For the fast stage of a servo gearbox, 2,000 a year, we need the carrier that gathers the force of three planets and passes up to 59 N m to a sun wheel in front of it. The datum is the shoulder where that sun's drive end begins: a 15.03 mm square, corners on 18.03 mm, 6.9 mm long toward the rear, which is pressed into a 15 mm socket and holds the carrier in place. The planets are 20.4 mm across and 12 mm long with their washers, turn on 8 h6 x 22 pins at 15.84 mm radius with their middle at 13.6 mm, and mesh with a 14.1 mm sun that enters from the rear and a ring of 49.6 mm bore that slides on from the rear, while another rotating face stands at 1.6 mm, with a 32 mm opening, and a fixed wall at 25.1 mm.

The space between the rotating face and the wall is 23.5 mm. I use 22 mm for the body, as long as the pins, so each pin is gripped in both cheeks.

A 23 mm hub reaches into the front opening and lengthens the square socket. About 6 mm of flat is left inside the chamfers. At 59 N m the edges of the flats see roughly 300 MPa, which tempered 42CrMo4 bears without hardening. Behind the socket the bore opens to 18.5 mm, so the broach's corners run out freely and the input sun has room.

Three windows, 26.5 mm wide and 12.2 mm long, leave 0.2 mm of end play and three wedge-shaped posts. The outside is 48 mm, so the ring slides over it, and 47 mm between the cheeks. Ramps there lead the planets in.

It is turned from bar, broached and milled. The pin holes are reamed in line to 7.97 mm for a press fit.

CAD program (FreeCAD, mm):

```python
"""Input carrier. The brief's datum, the shoulder of the sun in front, lies at z = -32.4, and the rear is toward -z."""

import math

import FreeCAD as App
import Part
from FreeCAD import Vector

EDGE = 0.3
LEAD = 0.5
PRESS = 0.03
HELIX = 6
IN_MODULE = 0.7
IN_SUN = 18
IN_PLANET = 27
IN_PLANETS = 3
IN_Z = -46
IN_WIDTH = 11
OVERHANG = 0.5  # suns and rings are so much wider on each side
WASHER_T = 1
WASHER_SUNK = 0.5
END_PLAY = 0.2


def pitch_d(module, teeth):
    return module * teeth / math.cos(math.radians(HELIX))


IN_ORBIT = pitch_d(IN_MODULE, IN_SUN + IN_PLANET) / 2
IN_FRONT, IN_REAR = IN_Z + IN_WIDTH / 2 + OVERHANG, IN_Z - IN_WIDTH / 2 - OVERHANG
IN_NEEDLES = (8, 12, 10)
IN_PIN = (IN_NEEDLES[0], 22)
IN_PIN_HOLE = IN_PIN[0] - PRESS
RAMP = 1
DRIVE_D = 18
DRIVE_FLATS = 15
DRIVE_Z = -32.4
DRIVE_FLOOR = -39.5
HUB_D, INPUT_CARRIER_D, INPUT_CARRIER_Z, INPUT_CARRIER_BORE = 23, 48, -34.5, 18.5
IN_WINDOW = (26.5, IN_WIDTH + 2 * (WASHER_T - WASHER_SUNK) + END_PLAY, 4.2)
INPUT_CARRIER = [
    (HUB_D, DRIVE_Z, EDGE), (HUB_D, INPUT_CARRIER_Z), (INPUT_CARRIER_D, INPUT_CARRIER_Z, LEAD), (INPUT_CARRIER_D, IN_FRONT + RAMP), (INPUT_CARRIER_D - RAMP, IN_FRONT),
    (INPUT_CARRIER_D - RAMP, IN_REAR), (INPUT_CARRIER_D, IN_REAR - RAMP), (INPUT_CARRIER_D, INPUT_CARRIER_Z - IN_PIN[1], LEAD),
    (INPUT_CARRIER_BORE, INPUT_CARRIER_Z - IN_PIN[1], LEAD), (INPUT_CARRIER_BORE, DRIVE_FLOOR), (DRIVE_FLATS - 0.5, DRIVE_FLOOR), (DRIVE_FLATS - 0.5, DRIVE_Z, LEAD)]


def section(outline):
    """The half section of a turned piece, from (diameter, z, chamfer)."""
    points = []
    for k, point in enumerate(outline):
        d, z, size = (*point, 0)[:3]
        corner = Vector(d / 2, 0, z)
        if not size:
            points.append(corner)
            continue
        for other in (outline[k - 1], outline[(k + 1) % len(outline)]):
            way = Vector(other[0] / 2, 0, other[1]) - corner
            way.normalize()
            points.append(corner + way * size)
    return Part.Face(Part.makePolygon(points + points[:1]))


def polar(radius, angle):
    return radius * math.cos(math.radians(angle)), radius * math.sin(math.radians(angle))


def spaced(count, first=0):
    return [first + 360 * k / count for k in range(count)]


carrier = section(INPUT_CARRIER).revolve(Vector(0, 0, 0), Vector(0, 0, 1), 360)

# for the output sun
drive = Part.makeCylinder(DRIVE_D / 2, DRIVE_Z - IN_Z, Vector(0, 0, IN_Z))
drive = drive.common(Part.makeBox(DRIVE_FLATS, DRIVE_FLATS, DRIVE_Z - IN_Z, Vector(-DRIVE_FLATS / 2, -DRIVE_FLATS / 2, IN_Z)))
carrier = carrier.cut(drive)

# windows for the planets
width, height, radius = IN_WINDOW
length = INPUT_CARRIER_D / 2
window = Part.makeBox(length, width, height, Vector(4, -width / 2, IN_Z - height / 2))
window = window.makeFillet(radius, [e for e in window.Edges if abs(e.Length - length) < 1e-6])
for angle in spaced(IN_PLANETS):
    carrier = carrier.cut(window.rotated(Vector(0, 0, 0), Vector(0, 0, 1), angle))

# pin holes, through from the rear face
rear = INPUT_CARRIER_Z - IN_PIN[1]
for angle in spaced(IN_PLANETS):
    mouth = Vector(*polar(IN_ORBIT, angle), rear)
    carrier = carrier.cut(Part.makeCylinder(IN_PIN_HOLE / 2, IN_PIN[1] + 1, mouth))
    carrier = carrier.cut(Part.makeCone(IN_PIN_HOLE / 2 + EDGE, IN_PIN_HOLE / 2, EDGE, mouth))

result = carrier.removeSplitter()
Part.show(result)
```
